Three small gears round a central one each turn a gripping finger. This is that small gear.

1. Central gear: acetal, 18 teeth, module 0.5, 20° pressure angle, at 8.5 mm centre distance.
2. Finger shaft: hardened steel, 3 mm, with a flat 0.5 mm deep. The gear must sit on it without any play.
3. A clip on the shaft starts 1.8 mm above the gear's lower face and holds it down.
4. All three fingers must be timed alike, so a tooth must stand over the middle of the flat.
5. Holding torque: 13 mN·m on each gear, in either direction, through half a turn.
6. The housing wall is 5 mm from the gear's axis.
7. It runs without oil in damp air from 4 to 40 °C, and must neither jam nor come loose.
8. 9,000 a year.

Centre distance and central gear leave 16 teeth, 9 mm across the tips. That clears the wall by 0.5 mm.

I choose PA6 because it runs well dry against acetal and is tough enough for a heavy press fit. The drawback is swelling, so the sizes allow for growth of 2 %. The bore is 0.09 mm under the shaft; growth takes about 0.06 mm of that and leaves 0.03 mm. PA6 that is kept stretched also creeps, which can use up the rest, so it must be tested whether the gear is still free of play after months in the damp. The press stretches the bore by 3 %.

Each tooth is thinned by 0.05 mm, and the central gear's by as much, so the mesh has 0.10 mm of backlash. Swelling uses about 0.06 mm and the press fit about 0.02 mm. That leaves a thin margin against jamming, to be tested.

The teeth are lightly loaded: 13 / 4 = 3.3 N on 1.8 mm of face is about 12 MPa at the root. The gear fills the 1.8 mm under the clip. Moulding forms the flatted bore with the teeth, so the timing is the same in every piece. A lead-in helps the shaft enter.

CAD program (CadQuery, mm):

```python
"""Planet. ."""

import math
import cadquery as cq

LEAD_IN = 0.3
SHAFT_FLAT = 0.5
MODULE = 0.5
PLANET = 16
BACKLASH = 0.05
FINGER_D = 3
PLANET_FACE = 1.8
PLANET_PRESS = 0.09


def polar(radius, angle):
    return radius * math.cos(math.radians(angle)), radius * math.sin(math.radians(angle))


def flatted(diameter, flat):
    """A round with one flat on its +x side."""
    x = diameter / 2 - flat
    y = math.sqrt(diameter**2 / 4 - x**2)
    return cq.Workplane("XY").moveTo(x, y).threePointArc((-diameter / 2, 0), (x, -y)).close()


def flatted_seat(diameter, depth):
    """A bore along z for a flatted shaft, with a lead-in at its mouth."""
    bore = flatted(diameter, SHAFT_FLAT).extrude(depth)
    lead_in = flatted(diameter + 2 * LEAD_IN, SHAFT_FLAT).extrude(LEAD_IN, taper=45)
    return bore, lead_in


def gear(teeth, backlash=BACKLASH):
    """Involute spur gear, 20 degrees, with a tooth on +x."""
    pitch = MODULE * teeth / 2
    base, tip, root = pitch * math.cos(math.radians(20)), pitch + MODULE, pitch - 1.25 * MODULE

    def involute(r):
        angle = math.acos(min(base / r, 1))
        return math.tan(angle) - angle

    def half(r):
        return math.degrees((math.pi * MODULE - 2 * backlash) / (4 * pitch) + involute(pitch) - involute(r))

    step = 360 / teeth
    profile = cq.Workplane("XY").moveTo(*polar(root, -half(root)))
    for k in range(teeth):
        a = k * step
        rising, falling = ([polar(r, a + side * half(r)) for r in (root, pitch, tip)] for side in (-1, 1))
        if k:
            profile = profile.lineTo(*rising[0])
        profile = (
            profile.threePointArc(rising[1], rising[2])
            .lineTo(*falling[2])
            .threePointArc(falling[1], falling[0])
        )
    return profile.close()


bore, lead_in = flatted_seat(FINGER_D - PLANET_PRESS, PLANET_FACE)
planet = gear(PLANET).extrude(PLANET_FACE).cut(bore).cut(lead_in)

result = planet
```
